The arm joins a handbrake's grip tube to its pivot, cable and pawl. Datum: pivot axis, x along the grip, y up, z = 0 in the arm's middle plane.

- It straddles a hub 18.85 mm wide over its bushes, and a fixed sector of 62 mm radius.
- Pivot pin at (0, 0): 9.97 mm on the -z side, 8 mm on the +z side. Pawl pin at (72, 3): 8 and 6.5 mm.
- Grip tube: 19.05 mm, axis at y = 29, rear end at x = 168, welded in.
- A cable track, radius 33 to 52.5 mm, is welded to the +z outer face below the x axis.
- With the lever down, a buffer at z = 5.8 to 13.8 touches it at (78, -19), and a switch plunger at y = -39.5, z = 10.3 to 14.3 is pressed by a face at x = -17.5.
- Loads: 400 N up at x = 272.5; 2,300 N of cable pull at x = 48, z = 17.
- 120,000 a year, in a damp cab.

Two cheeks and a back make an inverted U, folded from 2.66 mm S355 in a progressive die and painted after welding. Inside it is 19.05 mm wide: the tube fits snugly, and the hub has a nominal 0.1 mm a side. The nose overlaps the tube by 30 mm, for welding.

The cheeks deepen towards the pivot as the moment grows. At the larger lightening hole, x = 102, the moment is 400 x 170.5 mm = 68 Nm. Carried between the back and the 7 mm strips below the holes, about 41 mm apart, it gives roughly 45 MPa. The holes, 26 and 18 mm, save 33 g.

Each pin has a larger hole in the -z cheek (10.1 and 8.1 mm) than in the other (8.1 and 6.6 mm), so a shouldered pin enters from one side and seats on the +z cheek. Only that cheek runs down to y = -46.5, as a heel that presses the switch. The straight lower edge meets the buffer.

The model, in OpenSCAD:

```openscad
// Lever arm.

$fn = 96;
eps = 0.01;

TUBE_D = 19.05;
AXIS_Y = 29;
ARM_T = 2.66;
ARM_BEND = 6;
ARM_REAR = -17.5;
ARM_NOSE = 198;
STRIKER_Y = -46.5;
// ends of the cheeks' straight lower edge
BELLY = [50, -28];
CHIN = [ARM_NOSE, 19];
GAP = TUBE_D / 2;  // from the middle to each cheek
CHEEK_Z = GAP + ARM_T;
BACK_Y = AXIS_Y + GAP;
CHEEK_TOP = BACK_Y - ARM_BEND;
FAR_CHEEK = [
    [ARM_REAR, CHEEK_TOP],
    [ARM_REAR, ARM_REAR, 15],
    [BELLY[0], BELLY[1], 30],
    [CHIN[0], CHIN[1], 3],
    [ARM_NOSE, CHEEK_TOP]
];
NEAR_CHEEK = [
    FAR_CHEEK[0],
    [ARM_REAR, STRIKER_Y, 1.5],
    [2, STRIKER_Y, 10],
    for (i = [2 : len(FAR_CHEEK) - 1]) FAR_CHEEK[i]
];
LIGHTENING = [[[102, 9.5], 26], [[134, 15], 18]];  // holes in both cheeks
// diameters: body, tail, head, riveted head; the pivot is 10 f7 once plated
PIVOT_PIN = [9.97, 8, 16, 11.5];
PAWL_PIN = [8, 6.5, 13, 9.5];
PAWL_AT = [72, 3];

function xy(c) = [c[0], c[1]];
function unit(v) = v / norm(v);

// Points of the arc of radius r that rounds corner p between a and b.
function fillet_arc(a, p, b, r) =
    let (
        u = unit(a - p),
        v = unit(b - p),
        half = acos(u * v) / 2,
        centre = p + unit(u + v) * r / sin(half),
        start = p + u * r / tan(half) - centre,
        from = atan2(start[1], start[0]),
        turn = sign(u[1] * v[0] - u[0] * v[1]) * (180 - 2 * half),
        steps = max(1, ceil($fn * abs(turn) / 360))
    )
    [for (i = [0 : steps])
        let (t = from + turn * i / steps)
        centre + r * [cos(t), sin(t)]];

// A face from corners [x, y] or [x, y, radius].
module profile(corners) {
    n = len(corners);
    polygon([
        for (i = [0 : n - 1])
            let (c = corners[i])
            each len(c) > 2
                ? fillet_arc(xy(corners[(i + n - 1) % n]), xy(c), xy(corners[(i + 1) % n]), c[2])
                : [c]
    ]);
}

// An outline with round holes [centre, diameter].
module pierced(corners, holes) {
    difference() {
        profile(corners);
        for (h = holes)
            translate(h[0]) circle(d = h[1]);
    }
}

// End 0 takes the pins' bodies, end 1 their tails.
function cheek_holes(end) = [
    [[0, 0], round(PIVOT_PIN[end] * 10) / 10 + 0.1],
    [PAWL_AT, PAWL_PIN[end] + 0.1],
    each LIGHTENING
];

// Section of a bar along the arm with rounded long edges.
module rounded_bar(height, width, radius) {
    translate([CHEEK_TOP - ARM_BEND, 0])
        offset(r = radius) offset(delta = -radius)
            square([height, width], center = true);
}

// the bent back: the upper part of a rounded tube
module back() {
    translate([ARM_REAR, 0, 0])
        rotate([90, 0, 90])
            linear_extrude(ARM_NOSE - ARM_REAR)
                difference() {
                    rounded_bar(4 * ARM_BEND + 2 * ARM_T, 2 * CHEEK_Z, ARM_BEND + ARM_T);
                    rounded_bar(4 * ARM_BEND, 2 * GAP, ARM_BEND);
                    // stops just inside the cheeks, to join them
                    translate([CHEEK_TOP - eps - 10 * ARM_BEND, -2 * CHEEK_Z])
                        square([10 * ARM_BEND, 4 * CHEEK_Z]);
                }
}

module cheek(z, corners, end) {
    translate([0, 0, z])
        linear_extrude(ARM_T)
            pierced(corners, cheek_holes(end));
}

union() {
    back();
    cheek(-CHEEK_Z, FAR_CHEEK, 0);
    cheek(GAP, NEAR_CHEEK, 1);
}
```
